The lower of two plates that form the hub of a six-arm drone. Datum: hub centre, x along one arm, mm. Arms lie every 60 degrees.

- Each arm's root block has two spigots, 5.94 across and 1.8 high with a 0.3 chamfer, 197 out and 24.5 either side of the arm. Together they pull outward with 3.8 kN.
- M3 screws pass at 212, 182, 170 and 140 out, also at 24.5 either side.
- Four leg sockets centre on (±135, ±81), each with M3 screws on a 36 square and 5.94 spigots 13 inboard and 13 to either side.
- Six walls, 1.5 thick, stand midway between the arms, 187 out. Each has 12 wide tabs 45 either side of its middle.
- Battery leads, 60 x 30 with plugs, pass at (0, ±146).
- A lug under each arm starts 229 out.
- Light weight matters. 150 a year, used outdoors.

The arm's pull sets the material. Each spigot brings 1.9 kN onto about 1.5 mm of plate: 1,900 / (5.94 × 1.5) = 213 MPa. Anodised 7075-T6, 2 mm thick, takes that with room to spare.

The plate is routed from sheet, so every opening has rounded corners. The outline is a hexagon, 191 mm from centre to edge, with a 58 mm wide ear at each arm. The ears end 217 mm out, short of the lug, and run into the hexagon with 16 mm radii.

Opposite arms pull against each other through the middle, so metal stays in line with them. Six windows between the arms leave spokes 36 mm wide. One spoke alone would see 3,800 / (36 × 2) = 53 MPa. The windows stop 110 mm out, which leaves an 18 mm web to the two 80 x 36 mm lead slots.

Spigot holes are 6 mm for a close fit. Screw holes are 3.4 mm, because the screws need not locate anything. The wall slots are chamfered on the upper face to lead the tabs in.

CAD program (build123d, mm):

```python
"""Lower plate."""

import math
from build123d import *

ARMS = 6
SMALL_EDGE = 0.3
M3_CLEAR = 3.4
PLATE_T = 2
HUB_FLAT = 191  # centre to edge
EAR_R, EAR_W = 217, 58
EAR_ROUND, EAR_BLEND = 3, 16
ROOT_SCREW_Y = 24.5
BLOCK_SCREW_R = (212, 182)
CLAMP_R = (170, 140)
SPIGOT_D = 6
BLOCK_SPIGOT_R = sum(BLOCK_SCREW_R) / 2
LEAD_SLOT, LEAD_SLOT_Y = (80, 36), 146  # battery leads through the lower plate
SPOKE_W, SPOKE_R, SPOKE_ROUND = 36, 110, 8  # the lower plate is cut away between the arms, out to this radius
WALL_T = 1.5
WALL_R = 187
TAB_W, TAB_X, TAB_PLAY = 12, 45, 0.1
LEG_X, LEG_Y = 135, 81  # middle of each leg's four screws
LEG_SCREWS = 36
SOCKET_SPIGOT = 13
SIDES = (1, -1)
ARM_ANGLES = [k * 360 / ARMS for k in range(ARMS)]
WALL_ANGLES = [a - 90 for a in ARM_ANGLES]  # the front wall first
POSTS = [(sx * (LEG_X + i * LEG_SCREWS / 2), sy * (LEG_Y + j * LEG_SCREWS / 2)) for i in (-1, 1) for sx in SIDES for sy in SIDES for j in SIDES]
SOCKET_SPIGOTS = [(-SOCKET_SPIGOT, s * SOCKET_SPIGOT) for s in SIDES]


def turned(x, y, degrees):
    """The point x, y turned about the origin."""
    a = math.radians(degrees)
    return x * math.cos(a) - y * math.sin(a), x * math.sin(a) + y * math.cos(a)


def round_hub(points):
    """The same points at every arm."""
    return [turned(x, y, a) for a in ARM_ANGLES for x, y in points]


def corners_at(sketch, *points):
    """The sketch's corners that lie nearest to the points."""
    return [sketch.vertices().sort_by_distance((*p, 0))[0] for p in points]


def arm_screws(radii):
    return [(r, s * ROOT_SCREW_Y) for r in radii for s in SIDES]


def hub_plate(inner_z):
    """What both hub plates share: the outline, the holes for screws and spigots, and the slots for the walls' tabs, led in from the inner face."""
    half = math.radians(180 / ARMS)
    ear_root = (HUB_FLAT - EAR_W / 2 * math.sin(half)) / math.cos(half)
    with BuildPart(mode=Mode.PRIVATE) as plate:
        with BuildSketch() as face:
            Polygon(*round_hub([(ear_root, -EAR_W / 2), (EAR_R, -EAR_W / 2), (EAR_R, EAR_W / 2), (ear_root, EAR_W / 2)]), align=None)
            fillet(corners_at(face, *round_hub([(ear_root, s * EAR_W / 2) for s in SIDES])), EAR_BLEND)
            fillet(corners_at(face, *round_hub([(EAR_R, s * EAR_W / 2) for s in SIDES])), EAR_ROUND)
            with PolarLocations(WALL_R, ARMS, WALL_ANGLES[0]), Locations((0, TAB_X), (0, -TAB_X)):
                SlotCenterToCenter(TAB_W + TAB_PLAY, WALL_T + TAB_PLAY, rotation=90, mode=Mode.SUBTRACT)
        extrude(amount=PLATE_T)
        chamfer(plate.faces().sort_by_distance((0, 0, inner_z))[0].inner_wires().edges(), SMALL_EDGE)
        with Locations(*round_hub(arm_screws(BLOCK_SCREW_R + CLAMP_R)), *POSTS):
            Hole(M3_CLEAR / 2)
        with Locations(*round_hub(arm_screws([BLOCK_SPIGOT_R]))):
            Hole(SPIGOT_D / 2)
    return plate.part


blank, half = hub_plate(PLATE_T), math.radians(180 / ARMS)
apex = SPOKE_W / 2 / math.sin(half)
with BuildPart() as plate:
    add(blank)
    with BuildSketch() as openings:
        with PolarLocations(0, ARMS, WALL_ANGLES[0]):
            Polygon((apex, 0), *[(SPOKE_R, -s * (SPOKE_R - apex) * math.tan(half)) for s in SIDES], align=None)
        fillet(openings.vertices(), SPOKE_ROUND)
        with Locations((0, LEAD_SLOT_Y), (0, -LEAD_SLOT_Y)):
            SlotOverall(*LEAD_SLOT)
        with Locations(*[(sx * (LEG_X + x), sy * LEG_Y + y) for sx in SIDES for sy in SIDES for x, y in SOCKET_SPIGOTS]):
            Circle(SPIGOT_D / 2)
    extrude(amount=PLATE_T, mode=Mode.SUBTRACT)

result = plate.part
```
